Rear wall of a narrow control cabinet, please. It also anchors the cabinet to its base and holds the main switch. x is from the centre line, z from the floor; the wall's outer face is at y 890.

- The cabinet is 380 mm wide. Side frames stand inside it, outer faces at x ±188. The side doors end 57 mm in front of the rear face.
- Top: at z 890 it meets a sheet that slopes forward at 45°.
- Base: deck at z 150, with M8 threads at x ±100, y 910.
- An inner mounting plate is held by three M5 screws from outside: x 22, z 260, 505 and 750.
- Main switch, 22 mm type: x −100, z 835. Three M12 sockets, held by M16 threads: x −140, −100 and −60, z 480.

The cabinet is lowered onto the base complete, so its fixings must be reached from outside. Quantity: 500 a year.

I laser-cut the wall from 2 mm DC01 and bend it, which needs no press tool at 500 a year.

Both sides fold forward by 55 mm over the side frames. That stiffens the sheet, gives a face to weld to, and leaves a 2 mm gap to the doors. At the top these flanges are mitred at 22.5°, half of the slope's 45°, so they meet the next sheet's flanges edge to edge.

The foot folds outward, 36 mm over the deck. Its two 9 mm holes lie 20 mm behind the wall, where a key reaches the M8 screws once the cabinet is down. The foot is 350 mm wide, and the side flanges stop 6 mm above the deck, clear of its bend.

Three 5.5 mm holes take the mounting plate's screws. The switch gets a 22.5 mm hole and the sockets 16.5 mm each, all cut with the outline.

CAD program (CadQuery, mm):

```python
"""Rear panel. x is as in the brief, but y runs down from the brief's z 890, and z runs outward from the outer face at the brief's y 890."""

import math
import cadquery as cq

CLEAR = {3: 3.4, 4: 4.5, 5: 5.5, 6: 6.6, 8: 9, 10: 11, 12: 13.5}
SIDES = (-1, 1)
DECK_Z = 150
CAB_X, CAB_TOP, CONSOLE = 190, 1170, 280
PANEL_T = 2
BORDER = 55
PANEL_FOOT = 36
PANEL_FOOT_X = 100
PANEL_HOLE = 22.5  # IEC 60947 22 mm controls
MAIN_SWITCH_X = -100
MAIN_SWITCH_Z = 835
LINE_SOCKET_X, LINE_SOCKET_Z, LINE_SOCKET_HOLE = (-140, -100, -60), 480, 16.5  # M12 sockets for scanner or second stop, conveyor and network
PLATE_SCREW_Z = (260, 505, 750)

CAB_FEET = [(side * PANEL_FOOT_X, 20) for side in SIDES]
PLATE_SCREW_X = 22

MITRE, BEND = math.tan(math.radians(22.5)), 2 * PANEL_T
REAR_TOP = CAB_TOP - CONSOLE
REAR_H = REAR_TOP - DECK_Z
PLATE_SCREWS = [(PLATE_SCREW_X, REAR_TOP - z) for z in PLATE_SCREW_Z]
LINE_SOCKETS = [(x, REAR_TOP - LINE_SOCKET_Z) for x in LINE_SOCKET_X]
MAIN_SWITCH = (MAIN_SWITCH_X, REAR_TOP - MAIN_SWITCH_Z)


def hood_channel(length):
    """A length of the grey hood along y, outer face at z = 0, with its flanges mitred at the start."""
    inside = CAB_X - PANEL_T
    channel = (
        cq.Workplane("XZ")
        .moveTo(CAB_X, -BORDER)
        .lineTo(CAB_X, -BEND)
        .tangentArcPoint((-BEND, BEND))
        .lineTo(BEND - CAB_X, 0)
        .tangentArcPoint((-BEND, -BEND))
        .lineTo(-CAB_X, -BORDER)
        .lineTo(-inside, -BORDER)
        .lineTo(-inside, -BEND)
        .tangentArcPoint((PANEL_T, PANEL_T))
        .lineTo(CAB_X - BEND, -PANEL_T)
        .tangentArcPoint((PANEL_T, -PANEL_T))
        .lineTo(inside, -BORDER)
        .close()
        .extrude(-length)
    )
    side = (
        cq.Workplane("YZ")
        .polyline([
            (BEND * MITRE, 0),
            (BEND * MITRE, -BEND),
            (BORDER * MITRE, -BORDER),
            (length, -BORDER),
            (length, 0),
        ])
        .close()
        .extrude(CAB_X, both=True)
    )
    return channel.intersect(side)


foot = (
    cq.Workplane("YZ")
    .moveTo(REAR_H - 20, -PANEL_T)
    .lineTo(REAR_H - BEND, -PANEL_T)
    .tangentArcPoint((BEND, BEND))
    .lineTo(REAR_H, PANEL_FOOT)
    .lineTo(REAR_H - PANEL_T, PANEL_FOOT)
    .lineTo(REAR_H - PANEL_T, PANEL_T)
    .tangentArcPoint((-PANEL_T, -PANEL_T))
    .lineTo(REAR_H - 20, 0)
    .close()
    .extrude(CAB_X - 15, both=True)
)

panel = hood_channel(REAR_H - BEND - 2).union(foot)
panel = (
    panel.copyWorkplane(cq.Workplane("XZ", origin=(0, REAR_H - PANEL_T, 0)))
    .pushPoints(CAB_FEET)
    .hole(CLEAR[8], PANEL_T)
)
outer_face = cq.Workplane("XY")
panel = panel.copyWorkplane(outer_face).pushPoints(PLATE_SCREWS).hole(CLEAR[5], PANEL_T)
panel = panel.copyWorkplane(outer_face).pushPoints([MAIN_SWITCH]).hole(PANEL_HOLE, PANEL_T)
panel = panel.copyWorkplane(outer_face).pushPoints(LINE_SOCKETS).hole(LINE_SOCKET_HOLE, PANEL_T)

result = panel
```
